Turned by hand, this ring locks the two halves of a drone arm's folding joint, which meet at x = 0, and helps carry 21 N m there in flight. The inner half has an M38 x 1.5 thread from x = -17.5 to -11 mm and a flange at x = -20 with a 2.5 mm spring ball at radius 20.5, which stands out to x = -19, stroke 0.8 mm; the outer half has a 45° cone from 36 to 32 mm diameter between x = 4 and 6, then a 32 mm barrel with an O-ring standing out to 32.5 mm at x = 8.2. Unlocked, the ring must slide clear of x = 0 and stay on the barrel, where a collar stops it at x = 32; vibration must not loosen it, and 1,600 are needed a year.

A screwed ring pulls the joint together without play, and the fine thread gives a firm pull by hand. It is turned from 7075-T6, because thread and cone wear with each folding.

The ring runs from x = -19.4 to 11. Locked, it seats on the cone and stays 0.6 mm off the flange, so all its pull goes into the joint. After about five and a half turns the thread is free, and 21 mm of travel brings its inner end to x = 1.6, clear of the face.

The outside is 43 mm, with 16 flutes 0.8 mm deep for wet fingers. Under a flute, at the thread relief, the wall is 1.5 mm; even the whole moment gives only about 12 MPa there.

Against vibration, each land between flutes has a vee notch 0.95 mm deep for the ball, one click per 22.5°. The lip's bore of 32.15 mm squeezes the O-ring by 12%, and a tapered mouth leads it in.

The part in FreeCAD (millimetres):

```python
"""Lock sleeve."""

import FreeCAD as App
import Part
from FreeCAD import Vector

JOINT_D = 36
THREAD_D = 38
THREAD = (-17.5, -11)
THREAD_RELIEF, SLEEVE_RELIEF = (35.6, 38.4), 3  # diameters on the joint's inner half and in the sleeve, width in the sleeve
SLEEVE_D = 43
SLEEVE = (-19.4, 11)
SLEEVE_NOSE_D = 39
SLEEVE_NOSE = 6
SLEEVE_BORE = 36.4
FLUTES, FLUTE_D, FLUTE_DEPTH = 16, 6, 0.8
CATCH_R = 20.5
NOTCH = 0.95
CONE = (4, 6)  # the seat that the sleeve presses on
SOCKET_D = 32
SLEEVE_LIP, LIP_MOUTH, LIP_LEAD = SOCKET_D + 0.15, 33, 1.4  # the lip's bore and its 17 degree lead-in for the O-ring
SLEEVE_CONE = [(CONE[0] - (SLEEVE_BORE - JOINT_D) / 2, SLEEVE_BORE), (CONE[1] - (LIP_MOUTH - SOCKET_D) / 2, LIP_MOUTH)]
SLEEVE_CONE += [(SLEEVE_CONE[1][0] + LIP_LEAD, SLEEVE_LIP)]

ORIGIN, AXIS = Vector(0, 0, 0), Vector(1, 0, 0)


def half_section(points):
    """Half section of a turned piece along x, from (x, diameter) pairs."""
    corners = [Vector(x, d / 2, 0) for x, d in points]
    return Part.Face(Part.makePolygon(corners + corners[:1]))


(start, end), relief = SLEEVE, THREAD_RELIEF[1]
outside = [(start, SLEEVE_D - 0.6), (start + 0.3, SLEEVE_D), (end - SLEEVE_NOSE, SLEEVE_D), (end, SLEEVE_NOSE_D)]
inside = [(end, SLEEVE_LIP), *SLEEVE_CONE[::-1], (THREAD[1] + SLEEVE_RELIEF, SLEEVE_BORE), (THREAD[1] + SLEEVE_RELIEF, relief), (THREAD[1], relief), (THREAD[1], THREAD_D), (start, THREAD_D)]
sleeve = half_section(outside + inside).revolve(ORIGIN, AXIS, 360)

flute_r = (SLEEVE_D + FLUTE_D) / 2 - FLUTE_DEPTH
flute = Part.makeCylinder(FLUTE_D / 2, end - start, Vector(start, flute_r, 0), AXIS)
sleeve = sleeve.cut([flute.rotated(ORIGIN, AXIS, (i + 0.5) * 360 / FLUTES) for i in range(FLUTES)])

# vee notches for the catch, one on each land
y = CATCH_R - 3
diamond = Part.makePolygon([
    Vector(start - NOTCH, y, 0),
    Vector(start, y, -NOTCH),
    Vector(start + NOTCH, y, 0),
    Vector(start, y, NOTCH),
    Vector(start - NOTCH, y, 0),
])
notch = Part.Face(diamond).extrude(Vector(0, 6, 0))
sleeve = sleeve.cut([notch.rotated(ORIGIN, AXIS, i * 360 / FLUTES) for i in range(FLUTES)])

result = sleeve.removeSplitter()
Part.show(result)
```
